The tread of a warehouse robot's drive wheel sits on an iron hub 165 mm in diameter and 44 mm wide, whose axle runs 90 mm above the floor. From the hub's outer face, two grooves 5 mm wide and 2.5 mm deep start at 6 and 33 mm; twelve round pockets, 10 mm across and 2.5 mm deep, lie at mid-width. The wheel bears about 1.1 kN in normal work and 3.7 kN on a ridge, with up to 57 N m of drive torque on dry concrete at up to 190 rpm. Two wheels a robot make 4,000 a year.

The axle's height fixes the outside at 180 mm, so the tread is 7.5 mm thick. I mould TPU straight onto the finished hub, whose rim is blasted and primed for the bond.

The bond isn't left alone. The tread fills both grooves, which hold it sideways, and the twelve pockets, which take the torque. At 57 N m the rim pulls with 57 / 0.0825 = 690 N. Over the pockets' 940 mm² that is 0.7 MPa of shear, even if the bond has failed.

The running face is crowned by 0.8 mm. Its largest diameter is therefore at mid-width, where the mould parts, and both halves come off freely. The edges are rounded at 3 mm.

CAD program (build123d, mm):

```python
"""Tyre. A slightly crowned tread, keyed and bonded to the blasted and primed rim."""

from build123d import *

WHEEL_D = 180
WHEEL_W = 44
HUB_D = 165
TREAD_GROOVE_ZS, TREAD_GROOVE_W, TREAD_KEYS, TREAD_KEY_D, TREAD_KEY = (6, 33), 5, 12, 10, 2.5  # grooves and pockets that key the tread to the rim


def tread_keys():
    """What the tread fills in the rim: two grooves hold it sideways, the pockets between them take its torque."""
    with BuildPart() as keys:
        with BuildSketch(Plane.XZ):
            with Locations(*[(HUB_D / 2 - TREAD_KEY, z) for z in TREAD_GROOVE_ZS]):
                Rectangle(2 * TREAD_KEY, TREAD_GROOVE_W, align=Align.MIN)
        revolve(axis=Axis.Z)
        with PolarLocations(HUB_D / 2, TREAD_KEYS), Locations((0, 0, WHEEL_W / 2)):
            Cylinder(TREAD_KEY_D / 2, 2 * TREAD_KEY, rotation=(0, 90, 0))
    return keys.part


edge = WHEEL_D / 2 - 0.8
with BuildPart() as tyre:
    with BuildSketch(Plane.XZ) as section:
        with BuildLine():
            Polyline((edge, WHEEL_W), (HUB_D / 2, WHEEL_W), (HUB_D / 2, 0), (edge, 0))
            ThreePointArc((edge, 0), (WHEEL_D / 2, WHEEL_W / 2), (edge, WHEEL_W))
        make_face()
        fillet([v for v in section.vertices() if abs(v.X - edge) < 0.01], 3)
    revolve(axis=Axis.Z)
    add(tread_keys())

result = tyre.part
```
